Two fan filter units blow clean air down through the wafer-handling front end. Most of their air comes through the roof, and the rest through grilles high in the walls. Please design the grille for the two upright walls that cut off the front end's rear corners.

It closes an opening 486 wide and 184 mm high, with 4 mm corner radii, in a flat wall panel of 1.5 mm steel sheet. It sits against the panel's rear face and is fixed there for good. Round the opening, at least 19 mm of that face is free on every side before a window pane or a corner post begins.

Allow for about 0.03 m³/s of room air through each grille, at little pressure loss. Fans turn behind it, so no finger may get through. It carries nothing but itself. The tool stands indoors in a chip plant, and the grille is seen from outside. There are two per tool, which makes 120 a year.

A flat sheet full of slots does the whole job. At 120 a year, a laser cuts outline and slots in one go, with no tool to pay for. I choose 1.5 mm stainless 304, passivated, because the many cut edges then resist rust without paint.

The sheet measures 502 × 200 mm. It laps the panel by 8 mm all round, which leaves a land for welding it on from behind and stays within the 19 mm that is free.

The slots are 3 mm high, too narrow for a finger, and 34 mm long. Twelve columns of 23 rows make 276 slots, all inside the opening, so the panel covers none of them. Together they open 276 × 34 × 3 = 28,150 mm², about 31 % of the window. The air passes at 0.03/0.028 ≈ 1.1 m/s, slow enough to lose little pressure.

Between rows stand strips of 5 mm. Upright webs of 6 mm tie them together at every 40 mm, so no strip spans more than 34 mm.

The part in CadQuery (millimetres):

```python
"""Bevel intake."""

import cadquery as cq

PANEL = 1.5

BEVEL_INTAKE = (130, 616, 1946, 2130)
PANE_LAP = 8
INTAKE_SLOT = (34, 3)
INTAKE_PITCH = (40, 8)

window = BEVEL_INTAKE

(u0, u1, v0, v1), (w, h), (du, dv) = window, INTAKE_SLOT, INTAKE_PITCH

slots = (
    cq.Workplane("XY")
    .pushPoints([(u + w / 2, v + h / 2) for u in range(u0 + 4, u1 - w, du) for v in range(v0 + 4, v1 - h, dv)])
    .rect(w, h)
    .extrude(-4)
)

screen = (
    cq.Workplane("XY", origin=((u0 + u1) / 2, (v0 + v1) / 2, -2 * PANEL))
    .rect(u1 - u0 + 2 * PANE_LAP, v1 - v0 + 2 * PANE_LAP)
    .extrude(PANEL)
    .edges("|Z")
    .fillet(4)
    .cut(slots)
)

result = screen
```
